An unpowered back support pushes on the front of each thigh through a small swivelling pad. This is the pad's rigid carrier.

- It turns on the end of a 7 mm steel rod that lies level across the thigh and ends 15 mm past the pad's middle.
- A 3 mm cross pin in the rod, at the pad's middle, reaches 6.7 mm forward of the rod's axis. It is a slotted spring pin, 3.3 to 3.5 mm across when free, and is driven in from the front once the carrier is on the rod. It must keep the carrier on the rod and limit its swing to 20° each way.
- A 6 mm foam layer, glued on, faces the thigh. The carrier has to follow the thigh's curve, about 50 mm in radius at the sides.
- The push is 71 N, spread over at least 110 mm of width.
- It meets sweat, knocks and indoor temperatures.
- Yearly need: 1,600.

A curved shell with a bearing eye on its front is one moulding. Glass-filled nylon is stiff enough at 3 mm and runs on steel without a bush.

The shell is flat for 14 mm each side of the middle, then wraps back through 45° at a 52 mm radius. It is drawn 132 mm wide and 65 mm high, with large upper corners. Two ribs across the front stiffen it beside the eye.

The eye is 28 mm long with a 7.2 mm bore: 71 N / (28 × 7) = 0.4 MPa on the rod. A window in its front takes the cross pin and flares 20° up and down. The window's sides in the bore's direction hold the shell on the rod, and its sloping faces stop the swing. Outside the rod the pin springs open, to 3.5 mm at most, so the window is 3.8 mm wide along the bore. At 3.4 mm it would be 0.1 mm less than the largest free pin, which would scrape on its way in and could then bind. The sloping faces are set for a pin 3.3 mm across. Set for 3 mm, they could meet the largest pin 0.25 mm too soon at the bore's edge, 3.3 mm from the rod's axis, and stop the swing 4° early. Now the most is 0.1 mm there, or 2° early, and a pin that stays at 3 mm swings 0.15 mm further at the eye's front, 6.5 mm out, or 1° late.

The mould parts on the inner face. The window widens forward, so it draws with the front half; only the bore needs a slide. Each wing has a slot 27 mm long.

CAD program (CadQuery, mm):

```python
"""Thigh shell."""

import math
import cadquery as cq

PAD_SWING = 20
CROSS_PIN = 3
SHELL_WALL, SHELL_FLAT, SHELL_R, SHELL_WRAP = 3, 14, 52, 45
SHELL_OUTLINE = [(-66, -37, 6), (66, -37, 6), (54, 28, 54), (-54, 28, 54)]
SHELL_EYE_D, SHELL_BORE, SHELL_SLOT_X, SHELL_SLOT = 13, 7.2, 42, (4, 27)


def sin(angle):
    return math.sin(math.radians(angle))


def cos(angle):
    return math.cos(math.radians(angle))


def outline(corners):
    """A flat face through corners (x, y, radius), each rounded by its radius."""
    points = [(x, y) for x, y, _ in corners]
    sketch = cq.Sketch().polygon(points + points[:1])
    for x, y, radius in corners:
        if radius > 0:
            sketch = sketch.reset().vertices(cq.selectors.NearestToPointSelector((x, y, 0))).fillet(radius)
    return sketch.reset()


def symmetric(corners):
    """Half an outline and its mirror image."""
    return corners + [(-x, y, radius) for x, y, radius in corners[::-1]]


SHELL_BACK = SHELL_BORE / 2 + SHELL_WALL  # the shell's inner face, behind the rod


def behind_shell(ahead):
    """All that lies behind a surface so far in front of the thigh shell's inner face."""
    radius, y = SHELL_R + ahead, SHELL_BACK - ahead
    x = SHELL_FLAT + radius * sin(SHELL_WRAP / 2) / cos(SHELL_WRAP / 2)
    wing = [(x, y, radius), (x + 120 * cos(SHELL_WRAP), y + 120 * sin(SHELL_WRAP), 0)]
    return cq.Workplane("XY", origin=(0, 0, -100)).placeSketch(outline(symmetric(wing))).extrude(200)


def make_thigh_shell():
    part = (
        cq.Workplane("XZ", origin=(0, 40, 0))
        .placeSketch(outline(SHELL_OUTLINE))
        .extrude(45, taper=1)
        .intersect(behind_shell(SHELL_WALL))
    )
    # the band of two ribs across its front
    band = (
        cq.Workplane("ZX", origin=(0, -5, 0))
        .pushPoints([(-SHELL_EYE_D / 2 - 2.5, 0), (SHELL_EYE_D / 2 + 2.5, 0)])
        .slot2D(2 * SHELL_SLOT_X - 12, 1.6, 90)
        .extrude(30, taper=-0.6)
        .intersect(behind_shell(SHELL_WALL + 3))
    )
    # the eye for the rod
    eye = (
        cq.Workplane("XZ", origin=(0, SHELL_BACK, 0))
        .rect(2 * SHELL_FLAT, SHELL_EYE_D + 0.4)
        .extrude(SHELL_BACK + SHELL_EYE_D / 2, taper=1)
    )
    part = part.union(band).union(eye)
    part = part.edges("|X").edges("<Y").fillet(SHELL_EYE_D / 2 - 0.7)
    part = part.cut(behind_shell(0))
    part = part.cut(cq.Workplane("YZ").circle(SHELL_BORE / 2).extrude(SHELL_FLAT + 1, both=True))
    # the cross pin swings in this window; outside the rod it springs open, to 3.5 at most
    root = (CROSS_PIN + 0.3) / 2 / cos(PAD_SWING)
    flare = 8 * sin(PAD_SWING) / cos(PAD_SWING)
    window = (
        cq.Workplane("YZ")
        .polyline([(0, root), (-8, root + flare), (-8, -root - flare), (0, -root)])
        .close()
        .extrude(CROSS_PIN / 2 + 0.4, both=True)
    )
    slots = (
        cq.Workplane("XZ", origin=(0, 30, 0))
        .pushPoints([(-SHELL_SLOT_X, -8), (SHELL_SLOT_X, -8)])
        .slot2D(SHELL_SLOT[1], SHELL_SLOT[0] - 0.6, 90)
        .extrude(30, taper=-1)
    )
    return part.cut(window).cut(slots)


result = make_thigh_shell()
```
